When a campsite lead is plugged in, its lid slides backward over a pocket's floor and must hook itself there. Design the piece that it hooks on. Datum: the floor's centreline, at the plane where the hook must stop; the floor rises 0.6° to the rear.

The lid rests on a release finger whose top is 3.2 mm above the floor, and it should drop at least 4 mm to get there. The finger reaches in from the left to 3 mm from the centreline, from 19.5 mm ahead of the plane to 6.5 mm behind it, and swings up. Two 2.9 mm screws with 5.5 mm heads hold your piece. They are driven from the front into bosses whose faces are 13.5 mm behind the plane, 5.6 mm either side of centre and 3.4 mm up. A tug on the lead puts 150 N forward on it, about 5.6 mm up. Wet, outdoors, 40,000 a year.

The lid has to climb easily and then meet a square face. The tooth is therefore a ramp 25 mm long, at about 16°, that ends 7.6 mm above the floor, 4.4 mm above the resting lid. It is 4 mm wide, which clears the finger by 1 mm and leaves a straight path for the screwdriver on both sides until the finger is fitted.

Behind the face a shank 3.1 mm high, just below the finger's top, runs back to a 3 mm thick fork under the screw heads. The 150 N puts 150 / (4 × 3.1) = 12 MPa of tension in the shank. The load is above the shank and tips the nose down, so the long ramp bears on the floor and relieves the bending.

Glass-filled PA6 gives the strength and doesn't rust. The fork's slots are open at the sides, so a mould parted down the middle forms everything without slides.

The part in CadQuery (millimetres):

```python
"""Catch. A ramped tooth, a low shank behind it, and a fork for each screw. It is drawn from the foot of its face, with x up and y forward."""

from math import radians, tan
import cadquery as cq

DRAFT = 0.6
SLOPE = tan(radians(DRAFT))
CLEAR = 3.3
TOOTH_L, TOOTH_H, TOOTH_W, SHANK_L, SHANK_H = 27, 7.6, 4, 13.5, 3.1
FORK_T, FORK_H, FORK_W, CATCH_SCREW_X, CATCH_SCREW_H = 3, 7.2, 18, 5.6, 3.4


def prism(points, height, angle=DRAFT):
    """The section at z = 0, narrowing by its draft toward the height."""
    return cq.Workplane("XY").polyline(points).close().extrude(height, taper=angle)


toe = -TOOTH_L * SLOPE
tooth = prism([(0, 0), (TOOTH_H, 0), (TOOTH_H, 2), (toe + 0.5, TOOTH_L), (toe, TOOTH_L)], TOOTH_W / 2)

# The shank runs 2 mm into the tooth
shank = prism([(SHANK_L * SLOPE, -SHANK_L), (SHANK_H, -SHANK_L), (SHANK_H, 2), (-2 * SLOPE, 2)], TOOTH_W / 2)

fork = prism(
    [
        (SHANK_L * SLOPE, -SHANK_L),
        (FORK_H, -SHANK_L),
        (FORK_H, FORK_T - SHANK_L),
        (SHANK_L * SLOPE, FORK_T - SHANK_L),
    ],
    FORK_W / 2,
)

slot = (
    cq.Workplane("XZ")
    .center(CATCH_SCREW_H, CATCH_SCREW_X + FORK_W / 4)
    .slot2D(FORK_W / 2 + CLEAR, CLEAR, 90)
    .extrude(SHANK_L)
)

result = tooth.union(shank).union(fork).cut(slot).mirror("XY", union=True)
```
